This is the middle body of a servo motor. It holds the stator, carries its heat to the air and joins the two ends. Datum: shaft axis, z = 0 at the rear end, front end at z = 153.2.

- Stator stack: 90.1 mm outside, front end at z = 129, entering from the rear. A 3 mm pin at z = 32.8 on the +x side enters its keyway, tip at radius 43.75.
- Front flange: 100.5 mm square, spigot 88.94 x 7. M5 screws at (-27.7, 45.2) and every 90° reach 12.2 mm in.
- Rear shield: spigot 89.94 x 7. M5 screws at (26.3, 42.5) and every 90° reach 10 mm in.
- Each spigot carries a 1.5 mm O-ring in a groove 1.2 mm below the bore.
- 3 mm dowels, 6 deep: front (13.8, -46.6), rear (-13.8, 46.6).
- M8 screws with 13 mm heads pass outside at 45° on a 115 circle.
- Torque 22 Nm, about 200 W of heat, IP54.
- 5,000 a year; tightest fit 0.1 mm nominal.

The section is the same from end to end, so I extrude it in 6063-T6, which conducts heat well and needs no draft. Channels with 7 mm radii along the corners clear the M8 heads and leave 4.2 mm of wall to the stator's bore.

The tube comes with an 88 mm hole. It is bored to 90 mm from the rear up to z = 129 and to 89 mm beyond, which leaves a 0.5 mm shoulder for the stack. Both bores come from one chucking, so the ends line up with the stator. The 90 mm bore gives 0.1 mm of shrink, and the pin hole goes straight through the +x wall as a backup.

Lead-ins of 0.6 x 1 mm let the O-rings enter uncut. The M5 threads are 14 mm deep, longer than either screw needs. Shallow grooves, four a side, run along the flats.

CAD program (build123d, mm):

```python
"""Housing. Extruded tube; z = 0 is its rear end."""

import math
from build123d import *

WIDTH = 100.5
HALF = WIDTH / 2
FLANGE_T = 9.8
SHIELD_AT = -163
HOUSING_L = -SHIELD_AT - FLANGE_T
FLAT = 32.75  # half the width of a side, between the corner channels
CHANNEL_R = 7
EDGE_R = 1
EDGE_BREAK = 0.3  # round both ends of the housing
PITCH = 14.5  # of the grooves
GROOVE_R = 2.1
GROOVE_DEPTH = 0.9
LONG_GROOVES = [PITCH * (k - 1.5) for k in range(4)]
SIDES = (0, 90, 180, 270)
COVER_SCREW = (-27.7, 41.8)
FLANGE_SCREW = (COVER_SCREW[0], 45.2)  # so far out that the notch for its head, in the flange, misses the centring spigot on the flange's front face
SHIELD_SCREW = (26.3, 42.5)
THREAD_PITCH = {3: 0.5, 4: 0.7, 5: 0.8, 6: 1}
BODY_TAP = 14  # depth of the housing's M5 threads
REAR_DOWEL = (-13.8, 46.6)
FRONT_DOWEL = (13.8, -46.6)
DOWEL_D = 3
DOWEL_IN = 6  # its depth in the housing
FRONT_BORE = 89
STATOR_BORE = 90
EXTRUDED_BORE = 88
SEAL_LEAD = (0.6, 1)  # radial, axial
SHEET_T = 0.35
SHEETS = 292
STACK_L = SHEETS * SHEET_T
STACK_FRONT = -34
STACK_REAR = STACK_FRONT - STACK_L
STACK_KEYWAY = (3.1, 43.5)  # width, radius of its floor
KEY_PIN_AT = (STACK_KEYWAY[1] + 0.25, STACK_REAR + 6)  # radius of its tip, station


def turned_by(point, degrees):
    a = math.radians(degrees)
    return (point[0] * math.cos(a) - point[1] * math.sin(a), point[0] * math.sin(a) + point[1] * math.cos(a))


def pinwheel(point):
    return [turned_by(point, a) for a in SIDES]


def slope(degrees):
    return math.tan(math.radians(degrees))


def half_section(points):
    """Half of a round piece, from (diameter, z) corners."""
    with BuildSketch(Plane.XZ) as s:
        Polygon(*[(d / 2, z) for d, z in points], align=None)
    return s.sketch


def rounded_outline(corners):
    """A face from (x, y, radius) corners."""
    with BuildSketch() as s:
        Polygon(*[c[:2] for c in corners], align=None)
        for radius in {c[2] for c in corners} - {0}:
            fillet([v for v in s.vertices() if any(c[2] == radius and math.dist(c[:2], (v.X, v.Y)) < 1e-4 for c in corners)], radius)
    return s.sketch


def cross_corners(half, flat, edge_r, channel_r, top=None):
    """The body's section: a square with a channel along each corner."""
    quarter = [((half, flat), edge_r), ((flat, flat), channel_r), ((flat, half), edge_r)]
    corners = [(*turned_by(p, a), r) for a in SIDES for p, r in quarter]
    return [(x, min(y, top or half), r) for x, y, r in corners]


def tap_drill_depth(size, depth):
    return depth + 1.6 * THREAD_PITCH[size]


def tapped_hole(size, depth):
    """A blind thread below z = 0, with the tap drill's run-on and point."""
    core, deep = size - THREAD_PITCH[size], tap_drill_depth(size, depth)
    with BuildPart() as p:
        revolve(half_section([(0, 0), (size, 0), (size, -depth), (core, -depth), (core, -deep), (0, -deep - core / 2 * slope(20))]), Axis.Z)
    return p.part


def dowel_hole(depth):
    with BuildPart() as p:
        revolve(half_section([(0, 0), (DOWEL_D, 0), (DOWEL_D, -depth), (DOWEL_D - 0.2, -depth), (DOWEL_D - 0.2, -depth - 1), (0, -depth - 1.5)]), Axis.Z)
    return p.part


def housing_section():
    with BuildSketch() as s:
        add(rounded_outline(cross_corners(HALF, FLAT, EDGE_R, CHANNEL_R)))
        with Locations([turned_by((x, HALF + GROOVE_R - GROOVE_DEPTH), a) for x in LONG_GROOVES for a in SIDES]):
            Circle(GROOVE_R, mode=Mode.SUBTRACT)
        Circle(EXTRUDED_BORE / 2, mode=Mode.SUBTRACT)
    return s.sketch


TAPPED_M5 = tapped_hole(5, BODY_TAP)
DOWEL_SEAT = dowel_hole(DOWEL_IN)

shoulder, (wide, long) = STACK_FRONT - SHIELD_AT, SEAL_LEAD
with BuildPart() as p:
    extrude(housing_section(), HOUSING_L, dir=(0, 0, 1))
    chamfer([e for end in p.faces().filter_by(Plane.XY) for e in end.outer_wire().edges()], EDGE_BREAK)
    # stator seat and shoulder
    revolve(half_section([(0, 0), (STATOR_BORE + 2 * wide, 0), (STATOR_BORE, long), (STATOR_BORE, shoulder), (FRONT_BORE, shoulder), (FRONT_BORE, HOUSING_L - long), (FRONT_BORE + 2 * wide, HOUSING_L), (0, HOUSING_L)]), Axis.Z, mode=Mode.SUBTRACT)
    with Locations([Pos(*at, HOUSING_L) for at in pinwheel(FLANGE_SCREW)] + [Pos(*at) * Rot(180, 0, 0) for at in pinwheel(SHIELD_SCREW)]):
        add(TAPPED_M5, mode=Mode.SUBTRACT)
    with Locations(Pos(*FRONT_DOWEL, HOUSING_L), Pos(*REAR_DOWEL) * Rot(180, 0, 0)):
        add(DOWEL_SEAT, mode=Mode.SUBTRACT)
    # reamed hole for the stack's key pin, in the +x side
    with BuildSketch(Plane.YZ.offset(HALF)):
        with Locations((0, KEY_PIN_AT[1] - SHIELD_AT)):
            Circle(DOWEL_D / 2)
    extrude(amount=KEY_PIN_AT[0] - HALF, mode=Mode.SUBTRACT)

result = p.part
```
